- When power fails, a sprung pin must catch this wheel and stop a robot joint's motor shaft.
- The pin is 3 mm across, parallel to the shaft at radius 25.8 mm. It needs 3 ms to drop.
- Its tip waits 0.5 mm from the wheel's near face and drops 2 mm.
- The shaft turns at up to 3,000 rpm. From rest it may turn no more than 100° before it is caught.
- The wheel turns on a 30 mm hub. A 140 N spring clamps it between a 38 × 48 mm friction lining and a 48 mm steel washer.
- It slips there at about 1.3 N m, to spare the gear.
- The surrounding housing has a 58 mm bore.
- Dry chamber, warm from the motor.
- Make 2,000 a year.

The number of stops settles the shape. Each 5 mm spoke and the 3 mm pin block about 18° between them. Four spokes leave 72° free. At 3,000 rpm that gap passes in 4 ms, so the pin has time to drop. A pin that lands on a spoke waits for the next gap, so the wheel turns 90° at most, inside the 100° limit. Three spokes would allow 120°; five would leave only 3 ms, with nothing to spare.

The wheel is a flat star, laser cut from 1 mm spring steel, which resists wear from the pin and washer. The pin ends 0.5 mm beyond its far face, so it engages the full thickness.

The round middle is 48 mm across, matching the clamped faces and clearing the pin by 0.3 mm. Spokes reach 27.5 mm radius, just past the pin, and clear the housing by 1.5 mm. A 30.25 mm bore lets the wheel slip on its hub.

At slip the pin presses with 1.3 / 0.0258 = 50 N. The spoke's root then sees only about 22 MPa.

The first blow is harder, as the slip can't soften the wheel's own momentum: its 9 g carry 0.19 J at 3,000 rpm. If pin and spoke give 0.2 mm between them, the force peaks near 2 × 0.19 / 0.0002 = 1,900 N, or about 820 MPa at the root. Spring steel hardened to 1,200 MPa or more bears that, but the 3 mm pin doesn't. The wheel strikes it 4.4 mm from its guide in the solenoid, where 1,900 N would mean 1,900 × 4.4 / 2.65 = 3,150 MPa, so it bends and may jam there. The pin must be of tough steel that bends without breaking, and pin and solenoid must be renewed after a catch at full speed. Catches at full speed must be tried, with wheel and pin together, before the wheel is made in number.

The part in FreeCAD (millimetres):

```python
"""Large brake wheel. A star whose gaps give the pin 4 ms to drop at full speed; it needs 3. A disc spring clamps it between the keyed washer and the hub's lining,
where it slips at 133 N m on the joint, behind the 100 to 1 gear: over twice the rated torque."""

import math
import FreeCAD as App
import Part
from FreeCAD import Vector

WHEEL = 1
WHEEL_SPOKES = 4
WHEEL_SPOKE = 5

d = 70
clip = (30, 29, 0.64, 2.24)  # shaft, groove, thickness, wall
r = d / 2
wheel_r, wheel_root = r - 7.5, r - 11


def polar(radius, angle):
    return Vector(radius * math.cos(angle), radius * math.sin(angle), 0)


step = 2 * math.pi / WHEEL_SPOKES
tip_half = math.asin(WHEEL_SPOKE / 2 / wheel_r)
root_half = math.asin(WHEEL_SPOKE / 2 / wheel_root)

edges = []
for i in range(WHEEL_SPOKES):
    a = (i + 0.5) * step
    root_1, tip_1 = polar(wheel_root, a - root_half), polar(wheel_r, a - tip_half)
    tip_2, root_2 = polar(wheel_r, a + tip_half), polar(wheel_root, a + root_half)
    next_root = polar(wheel_root, a + step - root_half)
    edges += [
        Part.LineSegment(root_1, tip_1).toShape(),
        Part.Arc(tip_1, polar(wheel_r, a), tip_2).toShape(),
        Part.LineSegment(tip_2, root_2).toShape(),
        Part.Arc(root_2, polar(wheel_root, a + step / 2), next_root).toShape(),
    ]

wheel = Part.Face(Part.Wire(edges)).extrude(Vector(0, 0, WHEEL))
wheel = wheel.cut(Part.makeCylinder((clip[0] + 0.25) / 2, WHEEL + 2, Vector(0, 0, -1)))

result = wheel
Part.show(result)
```
